- Closes the outer end of a drone's arm, holds its position lamp and takes the knocks when the arm is carried or folded.
- Datum: arm axis at the end face; z outward, y up, in mm.
- End face: a 58 ring with a flat-topped platform, 48 wide, up to y = 31. M3 threads 8 deep at (±18.5, 25.5).
- Tube inside the ring, flush with the face, bore 46.
- Lamp 20 across and 12 long, plus a lens domed 1.6 outward, with a cable from the tube.
- The motor's base overhangs the face by 2 above y = 31.
- Below the arm, 18 inboard of the face, the tube clamp's lug begins and reaches down to y = -42; the cap should take end-on knocks for it, down to about y = -38.
- Sunlight, rain, -40 to 50 °C.
- 400 a year.

Four to an aircraft makes 400 a year, enough for a small mould, and glass-filled nylon takes knocks that would chip a printed part. The mould opens along the arm, so every wall has draft that way, except the flange's edge and the holes, which are at most 3 mm deep and release without it.

A 3 mm flange follows the end face up to y = 30.5, which leaves a gap of 0.5 mm under the motor's base: the screw holes let the cap sit 0.2 mm high, and a flange up to y = 31 would then hold the base off its seat. It takes the two M3 screws. Two screws at the top can't centre a round cap, so three thin ribs reach 6 mm into the tube with 0.26 mm of play a side at the tube's mouth and 0.6 mm at their tips. Ribs let the cable past and cool without sink marks, which a solid plug would not.

A cup, 2.5 mm thick, stands 25 mm out from the arm's end face with a 12 mm radius on its edge, so that it glances off what it hits. Its end has a 20.2 mm hole for the lamp, which leaves about 13 mm behind it for the cable. With the lamp's body flush, its lens stands 1.6 mm proud and would take an end-on knock before a plain cup did, with only glue to hold it. So a rim 2.5 mm high, and 2.5 mm thick at its foot, stands round the hole, 0.9 mm past the lens, and takes the knock. The lamp must be glued in with its body 2.5 mm below the rim's top, where nothing stops it: flush with the top, its lens would stand proud again. Only a corner, or a knob with a radius under about 58 mm, can still reach the lens. A hollow tab runs down to y = -39 as a bumper ahead of the lug.

CAD program (CadQuery, mm):

```python
"""End cap. Closes the tube, where three ribs centre it, and holds the position lamp; its tab is a bumper for the tube clamp's lug. z points out along the arm."""

import math
import cadquery as cq

SIDES = (1, -1)
DOWN = (0, 0, -1)
CLEAR = {3: 3.4, 4: 4.5, 5: 5.5, 6: 6.6}  # ISO 273, medium


def tan(degrees):
    return math.tan(math.radians(degrees))


def turned(profile):
    """A solid of revolution about z, from (radius, z) points."""
    return cq.Workplane("XZ").polyline(profile).close().revolve(360, (0, 0, 0), (0, 1, 0))


TUBE_D = 50
TUBE_WALL = 2
SLEEVE_D = 58
DRAFT = 1
PLATFORM_Z = 31
PLATFORM_W = 48
CAP_L, CAP_WALL, CAP_FLANGE_T, CAP_PLUG_L, CAP_TAB_Z, CAP_TAB_H = 25, 2.5, 3, 6, -39, 16
CAP_SCREWS = [(s * 18.5, 25.5) for s in SIDES]
LAMP_D = 20
CAP_GAP = 0.5  # under the motor's base, which overhangs the flange
CAP_RIM_H = 2.5  # the lamp's lens stands 1.6 proud


def cap_cup(wall=0.0):
    radius = SLEEVE_D / 2 - 1 - wall
    top = CAP_L - wall
    cup = turned([(0, 0), (radius, 0), (radius - top * tan(DRAFT), top), (0, top)])
    return cup.faces(">Z").edges().fillet(12 - wall)


def cap_tab(wall=0.0):
    root = -SLEEVE_D / 2 if wall else CAP_WALL - SLEEVE_D / 2
    end = CAP_TAB_Z + wall
    points = [(10 - wall, end), (14 - wall, root), (wall - 14, root), (wall - 10, end)]
    profile = cq.Sketch().polygon([*points, points[0]]).vertices().fillet(1.5)
    return cq.Workplane("XY").placeSketch(profile).extrude(CAP_TAB_H - wall, taper=DRAFT)


def lamp_rim():
    """Takes end-on knocks for the lamp's lens; drafted inside and out."""
    bore, slope, top = (LAMP_D + 0.2) / 2, CAP_RIM_H * tan(DRAFT), CAP_L + CAP_RIM_H
    return turned([(bore, CAP_L), (bore + CAP_WALL, CAP_L), (bore + CAP_WALL - slope, top), (bore + slope, top)])


plug = TUBE_D / 2 - TUBE_WALL - 0.2

platform = (
    cq.Workplane("XY")
    .box(PLATFORM_W, PLATFORM_Z - CAP_GAP, CAP_FLANGE_T, centered=(True, False, False))
    .edges("|Z")
    .fillet(2)
)
cap = (
    cq.Workplane("XY")
    .circle(SLEEVE_D / 2)
    .extrude(CAP_FLANGE_T)
    .union(platform)
    .union(cap_cup())
    .union(cap_tab())
    .union(lamp_rim())
    .cut(cap_cup(CAP_WALL))
    .cut(cap_tab(CAP_WALL))
)

ribs = (
    cq.Workplane(cq.Plane((0, 0, CAP_L), (1, 0, 0), DOWN))
    .polarArray(plug + 2, -90, 360, 3)
    .rect(16, 1.9)
    .extrude(CAP_L + CAP_PLUG_L, taper=DRAFT / 2 + 0.1)
)
rib_limit = cap_cup(CAP_WALL / 2).union(
    turned([(0, 1), (plug, 1), (plug - 0.4, -CAP_PLUG_L), (0, -CAP_PLUG_L)])
)
cap = cap.union(ribs.intersect(rib_limit))

screw_holes = cq.Workplane("XY").pushPoints(CAP_SCREWS).circle(CLEAR[3] / 2).extrude(CAP_FLANGE_T)
lamp_hole = cq.Workplane("XY", origin=(0, 0, CAP_L)).circle((LAMP_D + 0.2) / 2).extrude(-CAP_WALL)

result = cap.cut(screw_holes).cut(lamp_hole)
```
